The front wheel of a rubber track moves fore and aft to set the tension. This part joins its axle to the jack screw.

Distances are from the axle's axis:
- Axle: 32.05 mm diameter in the middle, to be gripped firmly. Its ends run in slots in two side plates, which guide it and carry vertical load.
- The plates' inner faces are 58 mm apart. The part slides between them, 10 mm forward and 30 mm back.
- A fixed stop lies 63 mm behind the axis; the part must touch it at the rear limit.
- The screw comes from behind, on the axis's height. Its tip is 11.8 mm across and 14.5 mm long, with an 8 mm neck from 3 to 9.4 mm behind its end. It must turn freely, push with 2.9 kN and also pull back.
- Track horns pass 57 mm ahead; a suspension arm lies 38 mm below.
- Mud and water.
- Quantity: 120 a year.

The stop and the 30 mm of travel place the rear face 33 mm behind the axle. The block ends 27 mm ahead of it and is 50 mm high, so 9 mm of steel lies above and below the 32 mm press-fit bore. A width of 57.4 mm leaves 0.3 mm to each plate.

The screw's tip sits in a 12 mm socket, 14 mm deep. Only 3 mm of steel then separates it from the bore, but the pressed-in axle backs that web, so thrust passes straight into the axle.

For pulling back, an M6 hole runs down from the top, 25.2 mm behind the axle. A set screw in it reaches into the tip's neck, holding the screw endwise while it turns.

The part is milled from a sawn C45 blank, since every working face is flat or a straight hole. Zinc plating protects the sliding faces.

The model, in OpenSCAD:

```openscad
// Idler slider.

$fn = 96;
eps = 0.01;

PLATE_IN = 29;
SLIDER_BORE = 32;
SLIDER_H = 50;
SLIDER_FRONT = 27;
SLIDER_REAR = 33;
SLIDER_W = 2 * PLATE_IN - 0.6;
SOCKET_D = 12;  // takes the jack screw's tip
SOCKET_DEPTH = 14;
JACK_NECK = [8, 3, 9.4];
KEEPER_Y = SLIDER_REAR - SOCKET_DEPTH + (JACK_NECK[1] + JACK_NECK[2]) / 2;  // the set screw that reaches into the neck
KEEPER_D = 6;
BORE_CHAMFER = 0.5;

module bore() {
    cylinder(d = SLIDER_BORE, h = SLIDER_W + 2 * eps, center = true);
    for (side = [0, 1])
        mirror([0, 0, side])
            translate([0, 0, SLIDER_W / 2 - BORE_CHAMFER])
                cylinder(r1 = SLIDER_BORE / 2,
                         r2 = SLIDER_BORE / 2 + BORE_CHAMFER + eps,
                         h = BORE_CHAMFER + eps);
}

module slider() {
    difference() {
        translate([-SLIDER_FRONT, -SLIDER_H / 2, -SLIDER_W / 2])
            cube([SLIDER_FRONT + SLIDER_REAR, SLIDER_H, SLIDER_W]);
        bore();
        translate([SLIDER_REAR - SOCKET_DEPTH, 0, 0])
            rotate([90, 0, 90])
                cylinder(d = SOCKET_D, h = SOCKET_DEPTH + eps);
        translate([KEEPER_Y, 0, 0])
            rotate([-90, 0, 0])
                cylinder(d = KEEPER_D, h = SLIDER_H / 2 + eps);
    }
}

slider();
```
